Nine 7.144 mm balls on a 34 mm circle run inside this ring, which sits still in a 46.99 mm spherical housing seat and must swivel there by 2°. Taking the ball plane as datum, the housing feeds grease from a 2 mm wide groove 3.8 mm in front; on both sides a seal disc rests at 4.9 mm, its rim rolled out to 41.8 mm diameter and 1.3 mm wide, and a rotating 39.9 mm dirt slinger occupies 6.7 to 8.5 mm. The inner raceway is 26.846 mm in diameter and total radial play is 0.02 mm; the heaviest ball presses with 3.7 kN at standstill, thrust reaches 1.3 kN, and 100,000 rings are needed a year.

Ball contact at 3.7 kN calls for hard bearing steel, so the ring is 100Cr6, hardened, ground and honed. It starts as a forged ring, because boring 38.6 mm out of 47 mm bar would waste two thirds of the section. Turning then gives it its form.

The outside is a 47 mm sphere, 0.01 mm larger than the seat, so friction holds its angle. It is 17 mm wide, which brings its faces flush with the slingers. The raceway is 41.154 mm in diameter with a 3.72 mm groove radius, 0.52 of the ball, and its shoulders stand 1.28 mm high to take thrust.

A 1.3 mm wide groove outside meets the housing's groove and still overlaps it by 0.8 mm at full tilt. One 1.2 mm hole leads inward, 0.4 mm clear of the raceway's edge. The 40.4 mm end recesses leave the slingers a 0.25 mm gap, and a groove 0.7 mm deeper holds each seal rim.

The part in CadQuery (millimetres):

```python
"""Outer ring."""

import math

import cadquery as cq

GREASE_Z = 3.8  # nipple, grooves and feed hole lie this far in front of the balls
SPHERE_D, OUTER_W, OUTER_CHAMFER = 47, 17, 0.3  # ISO 9628
RECESS_D = 40.4
OUTER_BORE = 38.6
BALL_D = 7.144
PITCH_D = 34
OUTER_RACE_R = 3.72
RADIAL_PLAY = 0.02
OUTER_RACE_D = PITCH_D + BALL_D + RADIAL_PLAY / 2
RING_GROOVE_W, RING_GROOVE_D = 1.3, 45.2
FEED_D, FEED_ANGLE = 1.2, 60  # grease hole through the outer ring
SEAL_Z, SEAL_GROOVE_D, SEAL_GROOVE_W = 4.9, 41.8, 1.3

# the chamfer runs from the side face to a point on the sphere
sphere_r = SPHERE_D / 2
corner_angle = math.asin(OUTER_W / 2 / sphere_r)
side_r = sphere_r * math.cos(corner_angle) - OUTER_CHAMFER
chamfer_angle = corner_angle - OUTER_CHAMFER / sphere_r
chamfer_r = sphere_r * math.cos(chamfer_angle)
chamfer_z = sphere_r * math.sin(chamfer_angle)

ring = (
    cq.Workplane("XZ")
    .moveTo(OUTER_BORE / 2, -OUTER_W / 2)
    .lineTo(side_r, -OUTER_W / 2)
    .lineTo(chamfer_r, -chamfer_z)
    .threePointArc((sphere_r, 0), (chamfer_r, chamfer_z))
    .lineTo(side_r, OUTER_W / 2)
    .lineTo(OUTER_BORE / 2, OUTER_W / 2)
    .close()
    .revolve(360, (0, 0), (0, 1))
)

raceway = (
    cq.Workplane("XZ")
    .center(OUTER_RACE_D / 2 - OUTER_RACE_R, 0)
    .circle(OUTER_RACE_R)
    .revolve(360, (OUTER_RACE_R - OUTER_RACE_D / 2, 0), (OUTER_RACE_R - OUTER_RACE_D / 2, 1))
)

# recesses for seals and slingers
seal_plane = cq.Workplane("XY", origin=(0, 0, SEAL_Z))
recess = seal_plane.circle(RECESS_D / 2).extrude(OUTER_W).union(
    cq.Workplane("XY", origin=(0, 0, SEAL_Z)).circle(SEAL_GROOVE_D / 2).extrude(SEAL_GROOVE_W)
)

ring_groove = (
    cq.Workplane("XY", origin=(0, 0, GREASE_Z - RING_GROOVE_W / 2))
    .circle(SPHERE_D)
    .circle(RING_GROOVE_D / 2)
    .extrude(RING_GROOVE_W)
)

feed_hole = (
    cq.Workplane("YZ", origin=(SPHERE_D / 2, 0, GREASE_Z))
    .circle(FEED_D / 2)
    .extrude(-BALL_D)
    .rotate((0, 0, 0), (0, 0, 1), FEED_ANGLE)
)

result = (
    ring.cut(raceway)
    .cut(recess)
    .cut(recess.mirror("XY"))
    .cut(ring_groove)
    .cut(feed_hole)
)
```
